Each folding arm of our hexacopter swings on one pivot, and this is it. The arm ends in a fork of two 2 mm side plates with 5 mm holes, 30 mm over their outer faces. Between them, one against each plate, two polymer bushes, 4 mm long with 5.02 mm bores, sit in the fixed block. Clamping the fork takes up 0.2 mm of side play.

On one side an M3 x 8 screw with a 0.6 mm conical washer closes the fork with about 600 N, to give the joint friction. Two spring hooks, 5.1 mm inside, also hang on the pivot between the bushes.

The arm turns 95 degrees by hand. A push on the motor loads the pivot with about 650 N across its axis, half at each side plate. Crews take it out in the field with hand tools, in dry weather. We need 1,800 a year.

The fork needs a smooth journal that also draws it together, so the pivot is a headed barrel with a thread in its far end. It is turned from 303 stainless bar, which machines easily and doesn't rust in the bushes.

The journal is 4.96 mm, to run in 5.02 mm bores. It is 29.4 mm long under the head. The closed fork measures 29.8 mm, so the washer presses on the side plate and never bottoms on the barrel.

The M3 thread is 9 mm deep, and the screw enters about 7 mm. At the thread the wall's section is 12.2 mm². Half the 650 N, 3 mm from the bush's middle, bends it at 325 x 3 / 10.4 = 94 MPa, and the 600 N of clamping adds 49 MPa.

The head is 8 mm across and 2 mm thick. A 1.2 mm slot lets a screwdriver hold it while the screw is turned. Both ends have 0.3 mm chamfers, so the barrel finds the holes and lines up the fork.

The part in CadQuery (millimetres):

```python
"""Pivot barrel."""

import cadquery as cq

LEAD_IN = 0.3
PIVOT_D = 5
PIVOT_PLAY = 0.04
BARREL_LENGTH, BARREL_HEAD, BARREL_SLOT, BARREL_THREAD = 29.4, (8, 2), (1.2, 1), 9

head_d, head_t = BARREL_HEAD
slot_w, slot_depth = BARREL_SLOT

head = cq.Workplane("XY").circle(head_d / 2).extrude(-head_t)
slot = (
    cq.Workplane("XY", origin=(0, 0, -head_t))
    .rect(2 * head_d, slot_w)
    .extrude(slot_depth)
)

barrel = (
    cq.Workplane("XY")
    .circle((PIVOT_D - PIVOT_PLAY) / 2)
    .extrude(BARREL_LENGTH)
    .union(head)
    .faces("<Z or >Z")
    .edges()
    .chamfer(LEAD_IN)
    .faces(">Z")
    .workplane()
    .hole(3, BARREL_THREAD)
    .faces(">Z")
    .workplane()
    .hole(2.5, BARREL_THREAD + 2)
    .cut(slot)
)

result = barrel
```
